In the wheel gearbox of a robot vacuum cleaner, this double gear runs on a fixed 2 mm steel pin between an acetal pinion and an acetal wheel, in grease, at about 310 rpm. Heights count from the gearbox floor, and the lid is at 9.5 mm: the driving pinion has 12 teeth of module 0.6, shifted by +0.3, on an axis 18.6 mm to one side, from 4.2 to 9.35 mm; the driven wheel has 43 teeth of module 0.8, shifted by -0.3, on an axis 22 mm to the other side, from 0.6 to 4.4 mm, and takes up to 0.7 N m at stall. All teeth have a 20° pressure angle, and 100,000 gears are needed a year.

The centre distances fix the teeth: 50 of module 0.6 for the wheel and 12 of module 0.8 for the pinion. Both are moulded as one piece, so no joint has to carry the torque. The neighbours are acetal, so I choose PA6, because unlike plastics wear less on each other.

At stall the pinion carries 0.7 / 0.0172 = 41 N over 3.8 mm of tooth. With a form factor of 0.3 that is about 45 MPa at the root, close to what moist nylon stands, so stalls must be cut short. The shift of +0.3 thickens these small teeth.

The wheel is 3.8 mm wide, but its web is only 2.2 mm thick, which evens out the cooling. The bore is 2.2 mm. The gear is 9.2 mm long and so has 0.3 mm of end play between floor and lid.

CAD program (CadQuery, mm):

```python
"""Second gear. The gearbox floor is at z = 2, and the lid at z = 11.5."""

import math
import cadquery as cq

STAGES = [(0.5, 12, 46), (0.6, 12, 50), (0.8, 12, 43)]  # module, pinion, wheel: 57 to 1
SHIFT, BACKLASH = 0.3, 0.1
CASE_H = 11.5


def polar(r, angle):
    return r * math.cos(math.radians(angle)), r * math.sin(math.radians(angle))


def teeth(module, count, shift, start, end, turn=0):
    """A spur gear from one height to another, 20 degree involute, with a tooth at the angle turn."""
    angle = math.radians(20)
    base = module * count / 2 * math.cos(angle)
    root = module * (count / 2 - 1.25 + shift)
    tip = module * (count / 2 + 1 + shift)

    def involute(a):
        return math.tan(a) - a

    def half(r):
        thickness = (math.pi / 2 + 2 * shift * math.tan(angle) - BACKLASH / 2 / module) / count
        return math.degrees(thickness + involute(angle) - involute(math.acos(min(base / r, 1))))

    flank = (root, (max(root, base) + tip) / 2 - 0.2 * module, tip)
    gear = cq.Workplane("XY", origin=(0, 0, start))
    for k in range(count):
        a = turn + 360 * k / count
        up = [polar(r, a - half(r)) for r in flank]
        down = [polar(r, a + half(r)) for r in flank[::-1]]
        gear = gear.lineTo(*up[0]) if k else gear.moveTo(*up[0])
        gear = gear.threePointArc(up[1], up[2]).lineTo(*down[0]).threePointArc(down[1], down[2])
    return gear.close().extrude(end - start)


PIN_BORE_R = 1.1


def wheel_teeth(stage, start, end):
    """The large wheel of a stage, with a gap toward its pinion at -x."""
    module, _, count = stage
    return teeth(module, count, -SHIFT, start, end, 180 + 180 / count)


web = (
    cq.Workplane("XZ")
    .polyline([
        (PIN_BORE_R, 7), (13, 7), (13, 10.8), (12.3, 10.8), (12.3, 9.2),
        (2.6, 9.2), (2.5, CASE_H - 0.15), (PIN_BORE_R, CASE_H - 0.15),
    ])
    .close()
    .revolve(360, (0, 0), (0, 1))
)
pinion = teeth(*STAGES[2][:2], SHIFT, 2.15, 7).cut(
    cq.Workplane("XY").circle(PIN_BORE_R).extrude(CASE_H)
)
rim = wheel_teeth(STAGES[1], 7, 10.8).cut(
    cq.Workplane("XY").circle(25 / 2).extrude(CASE_H)
)

result = web.union(pinion).union(rim)
```
